A small high-pressure hand pump has a 14 mm tube as its barrel. This part closes the barrel's rear end, guides the piston rod and stops the stroke both ways. The datum is the tube's end face.

- Tube: tapped M12 x 0.75, 15.2 mm deep.
- Rod: 6 mm, chromed steel, sliding. The pump draws all its air in past it.
- Inner stop: a rubber ring on the rod, 1.5 mm thick, lands 14 mm inside the datum.
- Outer stop: a rubber ring of 3.5 mm cord and 9.5 mm mean diameter lands 7.5 mm outside it.
- Either stop may take 200 N. Sideways, the drawn rod may be loaded with 50 N, 201 mm outside the datum.
- The rider takes it off by bare hand, with greasy fingers, to service the piston.
- It should weigh little and stand rain and mud. Yearly need: 50,000.

Aluminium 6061 is light and turns quickly, and it stands rain and mud without a coating. The cap is threaded, drilled and knurled on the bar, then faced from the other side.

The 6.2 mm hole does two jobs. It guides the 6 mm rod over 21.5 mm, with 0.1 mm a side, and the ring-shaped gap of 1.9 mm² lets the air in, so no separate vent is needed.

The M12 x 0.75 spigot is 14 mm long, which puts its end where the inner bumper must land. A relief 1.5 mm wide under the head lets the thread finish clear of the shoulder, and the cap seats squarely on the tube.

Outside, the cap matches the tube at 14 mm. Its straight knurl of 54 vees, 0.25 mm deep, gives greasy fingers a hold. The end is coned down to a 10.5 mm flat, which still carries the outer bumper's 9.5 mm middle circle.

The model, in FreeCAD:

```python
"""Guide cap."""

import FreeCAD as App
import Part
from FreeCAD import Vector

EDGE, LEAD = 0.2, 0.5  # broken edge; chamfer or lead-in
RELIEF_W, RELIEF_DROP = 1.5, 1  # thread relief: width, and diameter under the thread
KNURL_DEPTH = 0.25
BARREL_D = 14
CAP_THREAD = 12
CAP_SPIGOT = 14
CAP_L, CAP_KNURL_L, CAP_END_D, CAP_TEETH = 7.5, 5.5, 10.5, 54
CAP_HOLE = 6.2  # guides the rod and lets air in

ORIGIN, Z = Vector(0, 0, 0), Vector(0, 0, 1)


def section(*points):
    """Half section about z, through points (diameter, z)."""
    outline = [Vector(d / 2, 0, z) for d, z in points]
    return Part.Face(Part.makePolygon(outline + outline[:1]))


def knurl(d, teeth, z, length):
    """The vees of a straight knurl, a crest on x."""
    r = d / 2
    outline = [
        Vector(r + KNURL_DEPTH, 0, z),
        Vector(r, KNURL_DEPTH, z),
        Vector(r - KNURL_DEPTH, 0, z),
        Vector(r, -KNURL_DEPTH, z),
    ]
    vee = Part.Face(Part.makePolygon(outline + outline[:1])).extrude(Z * length)
    return [vee.rotated(ORIGIN, Z, (i + 0.5) * 360 / teeth) for i in range(teeth)]


cap = section(
    (CAP_HOLE + 2 * EDGE, -CAP_SPIGOT),
    (CAP_THREAD - 2 * LEAD, -CAP_SPIGOT),
    (CAP_THREAD, -CAP_SPIGOT + LEAD),
    (CAP_THREAD, -RELIEF_W),
    (CAP_THREAD - RELIEF_DROP, -RELIEF_W),
    (CAP_THREAD - RELIEF_DROP, 0),
    (BARREL_D, 0),
    (BARREL_D, CAP_KNURL_L),
    (CAP_END_D, CAP_L),
    (CAP_HOLE + 2 * EDGE, CAP_L),
    (CAP_HOLE, CAP_L - EDGE),
    (CAP_HOLE, -CAP_SPIGOT + EDGE),
).revolve(ORIGIN, Z, 360)
cap = cap.rotated(ORIGIN, Z, 180 / CAP_TEETH)  # puts the seam in a vee, not on a crest

result = cap.cut(knurl(BARREL_D, CAP_TEETH, 0, CAP_L))
Part.show(result)
```
